When a heat press is closed, a 700 N electromagnet holds its hand lever down. This part spans the lever's two side plates, whose inner faces are 141 mm apart, and carries what the magnet pulls: a 60 mm armature disc on an M8 stem, centred between the plates. It also carries a spring plunger with an M16 body and a thin locknut 24 mm across flats under it, which kicks the lever up with as much as 80 N. The plunger reaches down beside the armature, inside an arm plate whose inner face is 53.5 mm from the centre and whose top edge, with the press closed, is 11 mm below this part. The lever plates have clearance holes for M8. We build 400 a year.

The magnet bends this part as a beam, so I take 40 x 16 mm flat bar in S235, sawn to 141 mm, drilled, tapped and powder-coated. With 700 N in the middle the moment is 700 x 141 / 4 = 25 Nm. Across the 9 mm stem hole that gives about 19 MPa, so the armature's seat hardly moves. The 16 mm thickness also gives the plunger a thread as long as its diameter.

The plunger's thread is 44 mm off centre. There the locknut's flat clears the armature by 2 mm, and the 16 mm body passes the arm plate with 1.5 mm. The locknut reaches out over that plate, but it is only 8 mm thick and stays 3 mm above it.

Each end has an M8 thread for the lever's screws. It is only 11 mm deep, because the tap drill runs on to almost 15 mm and must stop short of the plunger's hole. Nearly 4 mm of metal is left between them.

The part in OpenSCAD (millimetres):

```openscad
// Bridge.

$fn = 96;

PITCH = 1.25; // ISO metric coarse, M8
LEVER_T = 6;
GAP = 1.5;
FRAME_Y = 86;
PLATE_T = 8;
INNER_Y = FRAME_Y - PLATE_T;
LEVER_Y = INNER_Y - GAP - LEVER_T / 2;
LEVER_IN = LEVER_Y - LEVER_T / 2;
BRIDGE = [40, 16];
BRIDGE_THREAD = 11;
PLUNGER_Y = 44;
PLUNGER_D = 16;
eps = 0.01;

// Blind thread down from z = 0, with the tap drill three pitches deeper.
module tapped(d, depth) {
    drill = depth + 3 * PITCH;
    translate([0, 0, -depth])
        cylinder(d = d, h = depth + eps);
    translate([0, 0, -drill])
        cylinder(d = d - PITCH, h = drill + eps);
}

module bridge() {
    difference() {
        cube([BRIDGE[0], 2 * LEVER_IN, BRIDGE[1]], center = true);

        cylinder(d = 9, h = BRIDGE[1] + 2 * eps, center = true);

        translate([0, PLUNGER_Y, 0])
            cylinder(d = PLUNGER_D, h = BRIDGE[1] + 2 * eps, center = true);

        for (a = [90, -90])
            rotate([a, 0, 0])
                translate([0, 0, LEVER_IN])
                    tapped(8, BRIDGE_THREAD);
    }
}

bridge();
```
